Where the lead leaves a model car's steering servo, something must keep water out, stop a 15 N pull from reaching the soldered ends, and spare the lead a sharp bend. The lead is a flat ribbon of three cores, each 1.3 mm across at 1.3 mm pitch. It passes an aluminium wall 1.3 mm thick through a notch 5.6 wide and 2.6 high, whose open lower side is closed by the rim of a plastic cover. Along this rim, under the notch too, runs the case's seal: a 0.8 mm rubber cord in a groove 1.0 wide and 0.6 deep, which starts 0.4 mm in from the wall's outer face. Measured from the wall's outer face, there is 8 mm of free room outside. Inside, two lips on the cover leave 7.2 mm between them, and 3 mm behind the wall is free. The piece is threaded on to the ribbon before the case closes. The yearly need is 20,000.

Sealing, gripping and bending all ask for something soft, so this is one TPE moulding. The neck in the notch is 5.9 x 2.9 mm, 0.3 larger each way. As the cover closes, the wall round the ribbon is squeezed 15 to 19%, which seals the notch and grips the cores together. Below, the neck also presses on the cover's seal cord, which stands 0.2 mm proud of its groove, so that the two seals join. The slot follows the ribbon, three 1.3 mm holes joined by a 0.6 mm web, so no open corners remain beside the cores.

A collar outside, 7.4 x 3.4 and 1.8 thick, covers the notch's edges. Inside, a keeper 7.0 wide and 1.0 thick catches 0.7 mm of wall on each side and takes the pull. Its lower side is flush with the neck, so that it lies flat on the cover. Whether the ribbon itself slips at 15 N has to be tested.

The boot runs 4.6 mm further out and tapers from 6.2 x 2.9 to 5.0 x 2.5, so that it bends more toward its tip.

The part in CadQuery (millimetres):

```python
"""Strain relief. Along Z from the outside of the case wall: boot and collar outside, neck in the notch, keeper inside. +Y points down, to the cover."""

import cadquery as cq

WALL = 1.3
MID_Z = 4.6
CORE_D, CORE_PITCH = 1.3, 1.3
RELIEF_Z, NECK_W = 5.9, 5.6
NECK_H = 2 * (RELIEF_Z - MID_Z)
NECK_SQUEEZE, RIBBON_WEB = 0.3, 0.6  # the notch squeezes the neck's wall 15 to 19%, which seals and grips the ribbon
COLLAR_W, COLLAR_H, COLLAR_L, COLLAR_BLEND = 7.4, 3.4, 1.8, 0.2
KEEPER_W, KEEPER_H, KEEPER_L = 7.0, 3.1, 1.0
BOOT_ROOT, BOOT_TIP, BOOT_L = (6.2, 2.9), (5.0, 2.5), 4.6


def rounded_rect(width, height):
    return cq.Sketch().rect(width, height).vertices().fillet(0.5).reset()


def ribbon_slot(low, high):
    profile = (
        cq.Sketch()
        .rect(2 * CORE_PITCH, RIBBON_WEB)
        .push([(-CORE_PITCH, 0), (0, 0), (CORE_PITCH, 0)])
        .circle(CORE_D / 2)
        .reset()
        .clean()
    )
    return cq.Workplane("XY", origin=(0, 0, low)).placeSketch(profile).extrude(high - low)


boot = (
    cq.Workplane("XY", origin=(0, 0, COLLAR_L))
    .placeSketch(
        rounded_rect(*BOOT_ROOT),
        rounded_rect(*BOOT_TIP).moved(cq.Location(cq.Vector(0, 0, BOOT_L))),
    )
    .loft()
)

collar = (
    cq.Workplane("XY")
    .placeSketch(rounded_rect(COLLAR_W, COLLAR_H))
    .extrude(COLLAR_L)
    .faces("|Z")
    .edges()
    .fillet(COLLAR_BLEND)
)

neck = cq.Workplane("XY").rect(NECK_W + NECK_SQUEEZE, NECK_H + NECK_SQUEEZE).extrude(-WALL)

# flush with the neck where it lies on the bottom cover
keeper = (
    cq.Workplane("XY", origin=(0, (NECK_H + NECK_SQUEEZE - KEEPER_H) / 2, -WALL))
    .placeSketch(rounded_rect(KEEPER_W, KEEPER_H))
    .extrude(-KEEPER_L)
)

result = (
    collar.union(boot)
    .union(neck)
    .union(keeper)
    .cut(ribbon_slot(-WALL - KEEPER_L, COLLAR_L + BOOT_L))
)
```
